Background: a cart lifts 70 kg on a carriage that runs inside one upright mast and is raised by a central screw. The mast is 1,686 mm long between its end plates, and 200 are needed a year. One die can be paid for.

From the middle of the front face:
- Rollers of 32 mm diameter run 17 to 31.5 mm to each side. Two press forward and two rearward, each with 600 N, or 1,310 N when stalled. Pads on the ends of their axles slide on the side walls and reach 33.6 mm to each side.
- An 8 mm blade reaches out through the front; the gap around it must be closed against fingers and dust.
- The screw's axis is 62 mm back, and a nut carrier of 48 mm diameter travels round it.
- Up to six leads of 1.6 to 4.5 mm run up the back, accessible along the length.
- Two limit switches, 13.6 mm wide, slide into the back behind ribs and sense a magnet on the nut carrier.
- Foot plates stand 74 mm apart. A handle and a ladder hook are fixed to the sides 800 to 970 mm up.
- Steel plates close both ends.

Tracks, cable channel and fixing points all run the full length, so one 6063 extrusion can hold them, and each mast then needs only sawing, tapping and anodising. The section is 74 x 110 mm, and 76 mm wide at the roller tracks.

The rollers run between the 4 mm front wall and two inner ribs 3.5 mm thick. The tracks are 32.6 mm apart, which gives 0.6 mm of play. The front wall and the side walls are the weak places. If a stalled roller's 1,310 N spreads over 40 mm of length, it bends the front wall with about 120 MPa; this should be tested.

Ahead of the ribs the side walls take the same load 11.75 mm from their middle and are 4 mm thick. Over those 40 mm it bends them with about 145 MPa, and its pull adds 8 MPa. 6063-T6 can yield at 170 MPa, so the test must watch these walls too. At 3 mm they would bear about 250 MPa, and a groove that left only 2 mm would bring about 260 MPa even over 80 mm of length, so their outer faces are plain.

The pads need the room inside, so these walls grow outward. The mast is 76 mm wide there and steps back to 74 mm beside the ribs, ahead of the foot plates, handle and hook. The designer of the covers at its foot, which start 38 mm from the middle, is asked to trim them by 1 mm at that edge; they can't move out, as the legs stand only 0.5 mm beyond them. The head plate is 74 mm wide and leaves 1 mm of each wall's sawn end bare, which must be deburred.

Behind the ribs the rollers that press rearward load the side walls in the same way. At 2.5 mm they would bear about 180 MPa even over 80 mm of length, and at 3.5 mm still about 175 MPa over 40 mm. There they grow inward to 4 mm, which brings them to about 130 MPa over 40 mm and leaves the nut carrier 9 mm free.

The front slot is 12 mm wide, 2 mm clear of the blade on each side, and its flanks take stick-on brush strips. Pile strips 2.5 mm thick would close the gap beside the blade, but leave 7 mm open above and below it, where dust and a fingertip can enter. The brush strips are stiff and 6.5 mm high, so they meet in the middle, and they run from end to end. The blade presses them down to 2 mm, and a finger can part bristles, so their drag and their hold against a fingertip must be tried before the die is cut. A T-slot in each side holds M8 nuts at any height, so handle and hook need no drilling. The back has an open duct, 14 mm wide, with lips for a snap-in cover. Four ports are tapped M6, 18 mm deep, at both ends for the end plates.

CAD program (FreeCAD, mm):

```python
"""Mast."""

import math
import FreeCAD as App
import Part
from FreeCAD import Vector

PLATE_TOP = 84
MAST_W, MAST_D, MAST_TOP, MAST_R = 74, 110, 1770, 4
MAST_L = MAST_TOP - PLATE_TOP
MAST_WALL, MAST_FRONT, SLOT_W, SLOT_FLANK = 3, 4, 12, 5  # brush strips 6.5 high on the flanks close the slot
SIDE_WALL = 4  # grown outward beside the roller tracks, and inward behind them
TSLOT_Y, TSLOT_W, TSLOT_LIP, TSLOT_DEPTH, TSLOT_ROOM = 97, 8.2, 4.5, 12.2, 15  # 8 mm T-slot for M8 slot nuts
DUCT_W, DUCT_FLOOR, DUCT_RIB, DUCT_LIP = 14, 90, 96, 4  # cable duct in the back
RIB_X, RIB_T = 17, 3.5  # the rollers' rear tracks
PORTS = [(side * x, y) for x, y in ((28.5, 44), (15.75, 101)) for side in (-1, 1)]  # M6 screw ports
PORT_TAP = 18
ROLLER_D = 32
ROLLER_PLAY = 0.6
Z = Vector(0, 0, 1)


def outline(*corners):
    """A flat face through corners (u, v) or (u, v, radius)."""
    points = [Vector(u, v, 0) for u, v, *_ in corners]
    runs = []
    for i, (_, _, *radius) in enumerate(corners):
        corner = points[i]
        if not radius:
            runs.append([corner])
            continue
        r = radius[0]
        back = (points[i - 1] - corner).normalize()
        ahead = (points[(i + 1) % len(points)] - corner).normalize()
        half_angle = back.getAngle(ahead) / 2
        reach = r / math.tan(half_angle)
        middle = corner + (back + ahead).normalize() * (r / math.sin(half_angle) - r)
        runs.append([corner + back * reach, middle, corner + ahead * reach])
    edges = []
    for run, following in zip(runs, runs[1:] + runs[:1]):
        if len(run) == 3:
            edges.append(Part.Arc(*run).toShape())
        edges.append(Part.LineSegment(run[-1], following[0]).toShape())
    return Part.Face(Part.Wire(edges))


HALF = MAST_W / 2


def mast_section():
    """One extrusion: roller tracks behind the front slot, the screw's chamber, two T-slots, four screw ports and a cable duct."""
    inner, edge, duct = HALF - MAST_WALL, SLOT_W / 2, DUCT_W / 2
    outer, chamber = inner + SIDE_WALL, HALF - SIDE_WALL
    lip, floor, track = HALF - TSLOT_LIP, HALF - TSLOT_DEPTH, MAST_FRONT + ROLLER_D + ROLLER_PLAY
    low, high, (port_x, port_y), (_, rear_port_y) = TSLOT_Y - TSLOT_ROOM / 2, TSLOT_Y + TSLOT_ROOM / 2, PORTS[1], PORTS[3]
    outside = [(edge, 0), (outer, 0, MAST_R), (outer, track + RIB_T), (HALF, track + RIB_T + 1),
               (HALF, TSLOT_Y - TSLOT_W / 2, 0.8), (lip, TSLOT_Y - TSLOT_W / 2), (lip, low), (floor, low, 2), (floor, high, 2), (lip, high), (lip, TSLOT_Y + TSLOT_W / 2), (HALF, TSLOT_Y + TSLOT_W / 2, 0.8),
               (HALF, MAST_D, MAST_R), (duct - 1, MAST_D), (duct - 1, MAST_D - DUCT_LIP), (duct, MAST_D - DUCT_LIP), (duct, DUCT_RIB + 1.5), (duct - 2.5, DUCT_RIB + 1.5), (duct - 2.5, DUCT_RIB), (duct, DUCT_RIB), (duct, DUCT_FLOOR)]
    inside = [(duct + MAST_WALL, DUCT_FLOOR - MAST_WALL, 3), (duct + MAST_WALL, rear_port_y - 4, 1), (floor - MAST_WALL, rear_port_y - 4, 1), (floor - MAST_WALL, low - MAST_WALL, 4), (chamber, low - MAST_WALL, 2),
              (chamber, port_y + 5, 1.5), (port_x - 5, port_y + 5, 3), (port_x - 5, track + RIB_T, 1.5), (RIB_X, track + RIB_T, 1), (RIB_X, track, 1), (inner, track, 1.5), (inner, MAST_FRONT, 1.5),
              (edge + 5, MAST_FRONT, 1), (edge + 3, SLOT_FLANK, 1), (edge, SLOT_FLANK)]
    mirrored = [(-u, v, *radius) for u, v, *radius in reversed(inside + outside)]
    section = outline(*outside, *mirrored, *inside)
    for x, y in PORTS:
        center = Vector(x, y, 0)
        front = y < MAST_D / 2
        circle = Part.Face(Part.Wire([Part.makeCircle(5 / 2, center)]))
        # the circle's seam lies in the port's opening
        section = section.cut(circle.rotated(center, Z, 90 if front else -90))
        # the ports are open
        section = section.cut(Part.makePlane(2.5, 6, Vector(x - 2.5 / 2, y if front else y - 6, 0)))
    return section.Faces[0]


mast = mast_section().extrude(Vector(0, 0, MAST_L))
for x, y in PORTS:
    for z in (0, MAST_L):
        base = Vector(x, y, z - PORT_TAP)
        tap = Part.makeCylinder(6 / 2, 2 * PORT_TAP, base)
        mast = mast.cut(tap.rotated(base, Z, 90 if y < MAST_D / 2 else -90))

result = mast.removeSplitter()
Part.show(result)
```
